Between a motor's rear housing and its removable cover a seal is needed against water jets (IP56), 5,000 a year. It lies on a flat seat whose outer rim, measured from the shaft axis, is 105 mm across the flats and comes in to 52.4 mm at four hollowed corners; inside it stands the cover's round pilot, 99.5 mm in diameter, and four M4 screws pass through at (-29.5, 49) mm and its three quarter-turns. The seat's inner edge is the housing's cavity, which reaches out past the pilot into the lobes between those corners: it leaves a seat 2.2 mm wide at the narrowest and comes within 3.9 mm of each screw's centre. With the cover down on the rim the gap is 2 mm everywhere, and the cover is aluminium only 5 mm thick at its edge and 2.5 mm at the screws, so the seal must close with little force and survive being opened for service.

Only four small screws and a thin cover press on this seal, so solid rubber squeezed far enough to even out the faces would bow the cover. Closed-cell nitrile foam closes softly and does not soak. At 3 mm thick in a 2 mm gap it is squeezed by a third.

The outline follows the rim with 0.1 mm of room. The opening is a plain 100 mm circle, 0.25 mm clear of the pilot all round, so the rim, which has less room, places the gasket. That leaves 2.3 mm of foam at the narrowest points, in the hollowed corners. Along the lobes' flanks the foam is wider, but only 2.1 mm of it lies on the seat. The 4.5 mm screw holes keep more than 1 mm of foam outside them and almost 5 mm toward the opening, of which the seat carries only 1.6 mm; the rest hangs over the cavity and seals nothing. A steel-rule die cuts the whole shape in one stroke.

The model, in FreeCAD:

```python
"""Cover gasket. ."""

import math
import FreeCAD as App
import Part
from FreeCAD import Vector

BODY_W = 109
LOBE_HALF, HOLLOW_AT = 34, 37.5
LOBE_R, HOLLOW_R = 6, 7
GASKET_T = 3
GASKET_INSET = 2
TIE_AT = (-29.5, 49)  # one screw a side, in a pinwheel
CAVITY_HALF = 50
COVER_HOLE_D = 4.5


def polar(r, degrees):
    return (r * math.cos(math.radians(degrees)), r * math.sin(math.radians(degrees)))


def turned(point, degrees):
    c, s = polar(1, degrees)
    return (point[0] * c - point[1] * s, point[0] * s + point[1] * c)


TIES = [turned(TIE_AT, 90 * k) for k in range(4)]


def rounded_outline(corners):
    """A face through (x, y, radius) corners."""
    arcs = []
    for before, (x, y, radius), after in zip(corners[-1:] + corners, corners, corners[1:] + corners[:1]):
        corner = Vector(x, y, 0)
        a = (corner - Vector(before[0], before[1], 0)).normalize()
        b = (Vector(after[0], after[1], 0) - corner).normalize()
        half = a.getAngle(b) / 2
        setback = radius * math.tan(half)
        middle = corner + (b - a).normalize() * (radius / math.cos(half) - radius)
        arcs.append((corner - a * setback, middle, corner + b * setback))
    edges = []
    for arc, following in zip(arcs, arcs[1:] + arcs[:1]):
        edges.append(Part.Arc(*arc).toShape())
        edges.append(Part.LineSegment(arc[2], following[0]).toShape())
    return Part.Face(Part.Wire(edges))


def drawn_in(corners, by):
    """The corners of an anticlockwise outline, with each side moved inward by that much."""
    moved = []
    for before, (x, y, radius), after in zip(corners[-1:] + corners, corners, corners[1:] + corners[:1]):
        a = (Vector(x, y, 0) - Vector(before[0], before[1], 0)).normalize()
        b = (Vector(after[0], after[1], 0) - Vector(x, y, 0)).normalize()
        shift = Vector(0, 0, 1).cross(a + b) * (by / (1 + a.dot(b)))
        moved.append((x + shift.x, y + shift.y, round(radius - math.copysign(by, a.cross(b).z), 4)))
    return moved


def body_corners():
    quarter = [(BODY_W / 2, LOBE_HALF, LOBE_R), (HOLLOW_AT, HOLLOW_AT, HOLLOW_R), (LOBE_HALF, BODY_W / 2, LOBE_R)]
    return [(*turned(c, 90 * k), c[2]) for k in range(4) for c in quarter]


def gasket_corners():
    """The body's outline, drawn in to lie inside the rear housing's rim."""
    return drawn_in(body_corners(), GASKET_INSET + 0.1)


gasket = rounded_outline(gasket_corners()).extrude(Vector(0, 0, GASKET_T))
gasket = gasket.cut(Part.makeCylinder(CAVITY_HALF, GASKET_T))
for x, y in TIES:
    gasket = gasket.cut(Part.makeCylinder(COVER_HOLE_D / 2, GASKET_T, Vector(x, y, 0)))

result = gasket
Part.show(result)
```
